All lines from a gantry's control cabinet plug in at one row beside its runway, and this part holds that row. It is welded to the runway's vertical outer wall, with its upper face level. Measured from the first connector along the wall, eleven connectors with M20 x 1.5 threads stand at a pitch of 32 mm, 120 mm out from the wall; their hexagons are 24 mm across flats. Three earth lugs need M8 screws at 10, 120 and 230 mm, 65 mm out. The plate joins their conductors and is painted with the runway, so each lug needs bare metal under it. Lines are plugged in from below, and somebody may pull on the row with 500 N. There is room up to 230 mm from the wall. It works indoors, and we need 12 a year.

Everything here is a thread in a flat face, so a laser-cut S235 plate does it, with no bracket under it. I make it 360 x 145 mm: 20 mm beyond the first and last connector, and 25 mm outside their line.

The thickness comes from the threads. At 8 mm an M20 x 1.5 connector gets five turns and an M8 earth screw six, so neither needs a nut. Bending is mild: 500 N at 120 mm, spread over the plate's width, gives 60,000 / 3,840 = 16 MPa at the weld.

The pitch leaves 12 mm of steel between neighbouring threads and 4 mm between the hexagons' corners. The earth screws sit in a row of their own between connectors and wall, each with its own thread, so that one conductor can be taken off without loosening another. All threads are cut after welding, when heat can no longer distort them. They and the seats under the earth lugs are masked before painting.

CAD program (FreeCAD, mm):

```python
"""Connector plate. M20 x 1.5 for the connectors, and a thread of its own for each earth conductor.

The origin is the middle of the underside, with z up; the wall is at y = 72.5, and the first connector at x = -160."""

import FreeCAD as App
import Part
from FreeCAD import Vector

PLATE_T = 20
COLUMN_LENGTH = 3120
HEAD_Z = 2 * PLATE_T + COLUMN_LENGTH + PLATE_T
RUNWAY_W = 100
RUNWAY_Z = HEAD_Z + PLATE_T
CONNECTOR_X, CONNECTOR_PITCH, CONNECTOR_Y = 5935, 32, -170
CONNECTORS = {"Air connector": (0,), "Power connector": (2, 4, 6, 7), "Signal connector": (1, 3, 5, 8, 9, 10)}  # places in the row
CONNECTOR_COUNT = sum(map(len, CONNECTORS.values()))
CONNECTOR_PLATE, CONNECTOR_PLATE_T, CONNECTOR_Z = (360, 145), 8, RUNWAY_Z + 30
EARTH_X = {"carriage earth": 5945, "supply": 6055, "bridge earth": 6165}
EARTH_Y = -115


def pierce(p, d, t, points):
    """Round holes through the plate in hand."""
    return p.cut([Part.makeCylinder(d / 2, t + 2, Vector(x, y, -1)) for x, y in points])


def plate(w, h, t, holes=(), radius=5):
    """A cut plate on z = 0; holes: pairs of a diameter and its places."""
    p = Part.makeBox(w, h, t, Vector(-w / 2, -h / 2, 0))
    p = p.makeFillet(radius, [e for e in p.Edges if e.BoundBox.ZLength > t / 2])
    for d, points in holes:
        p = pierce(p, d, t, points)
    return p


CONNECTOR_MIDDLE = Vector(CONNECTOR_X + CONNECTOR_PITCH * (CONNECTOR_COUNT - 1) / 2, -(RUNWAY_W + CONNECTOR_PLATE[1]) / 2, CONNECTOR_Z - CONNECTOR_PLATE_T)

x, y, _ = CONNECTOR_MIDDLE
sockets = [(CONNECTOR_X + k * CONNECTOR_PITCH - x, CONNECTOR_Y - y) for k in range(CONNECTOR_COUNT)]

result = plate(*CONNECTOR_PLATE, CONNECTOR_PLATE_T, [(20, sockets), (8, [(earth - x, EARTH_Y - y) for earth in EARTH_X.values()])])
Part.show(result)
```
